A coil spring carries a spray hose over a sink, and its free end needs a cover that hides the cut wire and holds a plastic guide bush for the hose. The spring is of 5 mm wire, its last coils wound 31.8 mm outside at a pitch of 5.4 mm. From the wire's end outward, the bush has a flange 30 mm across and 2 mm thick, then a sleeve 26.8 mm outside that ends at 7 mm. The cover must stay on while the hose is pulled sideways with 15 N, and it must come off for a new hose. Splashes and detergent reach it daily. There is one on each of 3,000 taps a year.

The spring can do the holding itself. I bore the seat to 31.46 mm, about 0.3 mm under the coils as wound. Twisting the spring in the sense that tightens it lets the coils enter; released, they press outward. Twisting the same way frees them again, so no screw is needed.

The seat covers 11 mm of spring, which is two coils, and runs 2 mm past the wire's end. There a shoulder traps the bush's flange. Beyond it a 27 mm bore takes the sleeve and reaches 8 mm, so the bush's end is sheltered. A 30° cone at the mouth leads the coils in.

The outside is 34 mm, which leaves 1.27 mm of wall round the seat. The outer end is rounded by 2 mm for the hands that brush past it. It is turned from C360 brass bar and chromed.

The part in OpenSCAD (millimetres):

```openscad
// Spring collar.

$fn = 96;
eps = 0.01;

LEAD = 0.9;  // lead-in for the spring's coils; it opens wider than they are wound
LEAD_ANGLE = 30;
SLOPE = tan(LEAD_ANGLE);
FLARE = 2 * LEAD * SLOPE;
EDGE = 0.3;  // broken edges
WIRE = 5;
COIL_R = 13.25;
COLLAR_D = 34;
COLLAR_L = 19;
COLLAR_GRIP = 11;
COLLAR_BORE = 27;
COLLAR_FILLET = 2;
BORE_CHAMFER = 0.5;
BUSH_FLANGE = 2;

seat = 2 * COIL_R + WIRE - 0.04;
top = COLLAR_L - COLLAR_GRIP;

module collar() {
    rotate_extrude()
        polygon(concat(
            [
                [0, -COLLAR_GRIP],
                [COLLAR_D / 2 - EDGE, -COLLAR_GRIP],
                [COLLAR_D / 2, EDGE - COLLAR_GRIP]
            ],
            [for (i = [0 : 24]) let (a = 90 * i / 24) [
                COLLAR_D / 2 - COLLAR_FILLET + COLLAR_FILLET * cos(a),
                top - COLLAR_FILLET + COLLAR_FILLET * sin(a)
            ]],
            [[0, top]]
        ));
}

module seat_bore() {
    rotate_extrude()
        polygon([
            [0, -COLLAR_GRIP - eps],
            [(seat + FLARE) / 2 + eps * SLOPE, -COLLAR_GRIP - eps],
            [seat / 2, LEAD - COLLAR_GRIP],
            [seat / 2, BUSH_FLANGE],
            [0, BUSH_FLANGE]
        ]);
}

difference() {
    collar();
    seat_bore();
    translate([0, 0, -COLLAR_GRIP - eps])
        cylinder(h = COLLAR_L + 2 * eps, d = COLLAR_BORE);
    translate([0, 0, top - BORE_CHAMFER])
        cylinder(
            h = BORE_CHAMFER + eps,
            r1 = COLLAR_BORE / 2,
            r2 = COLLAR_BORE / 2 + BORE_CHAMFER + eps
        );
}
```
